Four pivots in a classroom robot's gripper need a pin each, 12,000 a year. Each pin joins a plastic link's two cheeks, whose outer faces are 20 mm apart and whose inner faces are 14 mm apart, to a plastic eye 13.6 mm long between them; all holes are reamed to 3.0 mm, the parts swing 52° on the pin, and the faces round the holes are 8.6 mm across. With one finger blocked at full opening the pin carries about 90 N across its middle, and it must come out again for repairs without damage to the plastic.

A plain pressed-in pin would strain the plastic and be hard to remove, so this one has a head at one end and a groove for a standard clip at the other.

The shank is 2.95 mm, which leaves 0.05 mm of play in the holes. With 90 N spread over the middle eye and the supports 17 mm apart, the bending moment is 45 x (8.5 - 3.4) = 230 N mm. Over a section modulus of 2.5 mm³ that is about 90 MPa, well below the yield of 304 stainless, which also needs no coating to rub off in the plastic.

From head to groove it measures 20.2 mm, so the 20 mm stack isn't pinched. The groove, 1.9 mm across, lies outside the loaded length.

At 12,000 a year the 4.6 mm head is upset cold from wire. Turning from bar would cut away more than half the metal along the shank. Only the groove is turned.

CAD program (CadQuery, mm):

```python
"""Long pin."""

import cadquery as cq

EYE_RISE = 0.5
END_PLAY = 0.2
CHEEK_GAP = 14
CHEEK = 2.5
PIN, PIN_HEAD, PIN_HEAD_HEIGHT, PIN_END, PIN_CHAMFER = 2.95, 4.6, 1, 1.1, 0.3
CLIP_GROOVE = 1.9
GROOVE_WIDTH = 0.6
LONG_GRIP = CHEEK_GAP + 2 * (CHEEK + EYE_RISE) + END_PLAY


def pivot_pin(grip):
    """A headed pin, grooved for a DIN 6799 clip; z = 0 is under the head."""
    r, end = PIN / 2, grip + GROOVE_WIDTH + PIN_END
    return (
        cq.Workplane("XZ")
        .polyline([
            (0, -PIN_HEAD_HEIGHT),
            (PIN_HEAD / 2, -PIN_HEAD_HEIGHT),
            (PIN_HEAD / 2, 0),
            (r, 0),
            (r, grip),
            (CLIP_GROOVE / 2, grip),
            (CLIP_GROOVE / 2, grip + GROOVE_WIDTH),
            (r, grip + GROOVE_WIDTH),
            (r, end - PIN_CHAMFER),
            (r - PIN_CHAMFER, end),
            (0, end),
        ])
        .close()
        .revolve(360, (0, 0, 0), (0, 1, 0))
    )


result = pivot_pin(LONG_GRIP)
```
